A threaded ring at the end of a robot arm is tightened by hand to 12 Nm, and needs something to hold. Three of these stand out from it, evenly spaced.

Each seats on the ring's Ø88 rim, at a tapped M4 hole square to the rim. The ring is 7.3 thick there. The gripper's mounting face is 14.5 mm from the hole's axis on one side, so stay within 13 mm of the axis. On that side the rim runs only 2.5 mm from the axis, then a 1.5 mm chamfer ends the ring. The person may push on a single grip with the whole torque.

They are touched with bare hands, knock against things when the arm moves, and ride at the far end of the arm, where weight costs most. Indoors. 30 a year.

A light knob, kind to hands and to what it hits, suggests plastic. Thirty a year don't pay for a mould, so I turn it from black acetal rod.

- **Length.** At 25 mm it gives the fingers a hold without standing far out.
- **Shape.** A Ø11 stem flares to a Ø20 head with a broken outer edge, so fingers hook behind it. The 10 mm radius clears the gripper's face by 4.5.
- **Strength.** With all 12 Nm on one grip, 20 mm out from its foot, the push is 12 / 0.0635 = 190 N. The stem, less its screw hole, sees 190 × 20 / 127 mm³ = 30 MPa, about half of what acetal bears.
- **Fastening.** An M4 × 12 goes down a Ø8 bore and bears on a 6 mm floor. That leaves 6 mm of thread in the ring, and the screw head lies deep inside, away from the hand. The bore also saves weight.
- **Seat.** On the bare round rim a flat foot touches only along a line, with 5.5² / 88 = 0.34 mm of air at either side, and a push round the ring rocks the grip. So I've asked the ring's designer for a Ø12 flat, 0.5 mm deep, milled round each M4 hole; the 6 mm of thread still fits in the 6.8 left. Toward the gripper the flat runs out in the ring's chamfer, 3 mm from the axis, and the foot hangs 2.5 mm past it, but a push round the ring tips it on its sides, which the flat carries.

CAD program (CadQuery, mm):

```python
"""Collar grip."""

import cadquery as cq

CLEAR = {2.5: 2.9, 3: 3.4, 4: 4.5, 5: 5.5, 8: 9.0}
GRIP_D, GRIP_L, GRIP_STEM_D, GRIP_STEM_L, GRIP_ROUND, GRIP_FLOOR = 20, 25, 11, 6, 6, 6

GRIP_BORE = 8


def make_collar_grip():
    """Its foot is flat, and needs a flat milled round the ring's M4 hole."""
    flare = GRIP_STEM_L + (GRIP_D - GRIP_STEM_D)
    chamfer = GRIP_ROUND / 2
    return (
        cq.Workplane("XZ")
        .polyline([
            (CLEAR[4] / 2, 0),
            (GRIP_STEM_D / 2, 0),
            (GRIP_STEM_D / 2, GRIP_STEM_L),
            (GRIP_D / 2, flare),
            (GRIP_D / 2, GRIP_L - chamfer),
            (GRIP_D / 2 - chamfer, GRIP_L),
            (GRIP_BORE / 2, GRIP_L),
            (GRIP_BORE / 2, GRIP_FLOOR),
            (CLEAR[4] / 2, GRIP_FLOOR),
        ])
        .close()
        .revolve(360, (0, 0, 0), (0, 1, 0))
    )


result = make_collar_grip()
```
